A technician pulls a 1U rack drawer out and then lifts its screen lid, both with the same hand and sometimes in gloves. The grip for this sits on the lid's front plate.

- Plate: two 4.5 mm clearance holes 130 mm apart, 14.5 mm below the plate's top edge and 26.5 mm above its bottom edge. Plate and backing are 2.5 mm thick together and can be reached from behind.
- Grip: room for four gloved fingers, at least 100 mm wide and 25 mm deep.
- A closed rack door leaves 43 mm in front of the plate.
- Loads: a 150 N pull straight out, if someone tugs at the locked drawer; 35 N upward when the lid is raised.
- Indoor use, 0 to 35 °C.
- Quantity: 2,000 a year.

Both loads are light, so what matters is a comfortable edge and a shape that needs no tool of its own. I bend one S235 steel bar into a U and coat it.

The bar is 8 x 18 mm with 3.5 mm corner radii, and its broad side faces the fingers. A 150 N pull in the middle gives at most 150 x 130 / 4 / 165 = 30 MPa.

It stands 37 mm out from the plate, 6 mm short of the door. Inside, 29 mm of depth and 122 mm of width are left for the hand.

The bar bends the easy way, over its 8 mm thickness. The radius is 13 mm at the centreline, so 9 mm inside, more than the bar's thickness. Each leg keeps 20 mm straight. The end holes, tapped M4 and 11 mm deep, lie wholly in that straight part, so bending doesn't distort the metal around them. Screws come from behind, and nothing shows in front.

The model, in CadQuery:

```python
"""Handle."""

import cadquery as cq

HANDLE_SPAN = 130
HANDLE_H = 37
HANDLE_BAR = (8, 18)
HANDLE_R = 13
SIDES = (-1, 1)

x, y = HANDLE_SPAN / 2, HANDLE_H - HANDLE_BAR[0] / 2
path = (
    cq.Workplane("XY")
    .moveTo(-x, 0)
    .lineTo(-x, y - HANDLE_R)
    .tangentArcPoint((HANDLE_R, HANDLE_R))
    .lineTo(x - HANDLE_R, y)
    .tangentArcPoint((HANDLE_R, -HANDLE_R))
    .lineTo(x, 0)
    .wire()
)
section = cq.Sketch().rect(*HANDLE_BAR).vertices().fillet(3.5)
handle = cq.Workplane("XZ", origin=(-x, 0, 0)).placeSketch(section).sweep(path)

holes = (
    cq.Workplane("XZ")
    .pushPoints([(s * x, 0) for s in SIDES])
    .circle(4 / 2)
    .extrude(-11)
)

result = handle.cut(holes)
```
